An operator confirms a menu choice on an office machine's front panel by pressing this round key, which works a switch on the board behind. The panel is 2.2 mm thick with a 17 mm hole; on the same axis, 1.7 mm behind the panel's inner face, lies the switch's 3.5 mm button, which moves 0.25 mm at 1.6 N and returns the key, while the switch's body begins at 2.6 mm. Four neighbouring keys come within 9.7 mm of the axis behind the panel, the key must not fall out forwards, and 4,000 are needed a year.

The key is moulded in ABS. Its cap is 16.6 mm across, which leaves 0.2 mm all round in the hole, and stands 1 mm proud so that a finger finds it; after the 0.25 mm press it is still proud.

A flange 18.2 mm across and 1 mm thick keeps it behind the panel. It overlaps the hole by 0.6 mm and clears the neighbouring keys by 0.6 mm. At rest it lies 0.3 mm behind the panel, so the panel never preloads the switch.

The cap is hollow, with a 1.2 mm wall and a 1.5 mm top, to keep the sections thin and even. A 2.4 mm stem in the middle reaches the button.

The outer sides and the stem taper 1° for the mould, which parts under the flange, and the top edge is rounded 0.5 mm. The hollow's sides, 3 mm deep, would drag on the core that they shrink onto if they were straight, so they taper 1° too, inward from 14.2 mm across at the open end to 14.1 mm under the top.

The model, in OpenSCAD:

```openscad
// Confirm key.

$fn = 96;

WALL = 2.2;  // the panel's thickness
FACE = 28;
OK_R = 8.3;
PANEL_TOP = FACE - WALL - 6;
SWITCH_H = 4.3;
KEY_FLANGE = 0.8;
KEY_SEAT = [-1.3, -0.3];

proud = 1;
stem = [0, 0];

top = WALL + proud;
taper = 1;  // degrees
rounding = 0.5;
eps = 0.01;

// Radius lost to the taper over a height h
function draft(h) = h * tan(taper);

module cap() {
    arc_r = OK_R - draft(top - rounding - KEY_SEAT[1]) - rounding / cos(taper);
    steps = $fn / 4;

    rotate_extrude()
        polygon([
            [0, KEY_SEAT[1] - eps],
            [OK_R, KEY_SEAT[1] - eps],  // sunk into the flange
            [OK_R, KEY_SEAT[1]],
            for (i = [0 : steps])
                let (a = taper + (90 - taper) * i / steps)
                [arc_r + rounding * cos(a), top - rounding + rounding * sin(a)],
            [0, top]
        ]);
}

module flange() {
    translate([0, 0, KEY_SEAT[0]])
        cylinder(r = OK_R + KEY_FLANGE, h = KEY_SEAT[1] - KEY_SEAT[0]);
}

module hollow() {
    height = top - 1.5 - KEY_SEAT[0];

    translate([0, 0, KEY_SEAT[0] - eps])
        cylinder(
            r1 = OK_R - 1.2 + draft(eps),
            r2 = OK_R - 1.2 - draft(height),  // it shrinks onto the core
            h = height + eps
        );
}

module boss() {
    bottom = PANEL_TOP + SWITCH_H - FACE + WALL;
    height = top - 1.5 - bottom;

    translate([stem[0], stem[1], bottom])
        cylinder(
            r1 = 2.4 / 2 - draft(height),
            r2 = 2.4 / 2 + draft(eps),
            h = height + eps
        );
}

union() {
    difference() {
        union() {
            cap();
            flange();
        }
        hollow();
    }
    boss();
}
```
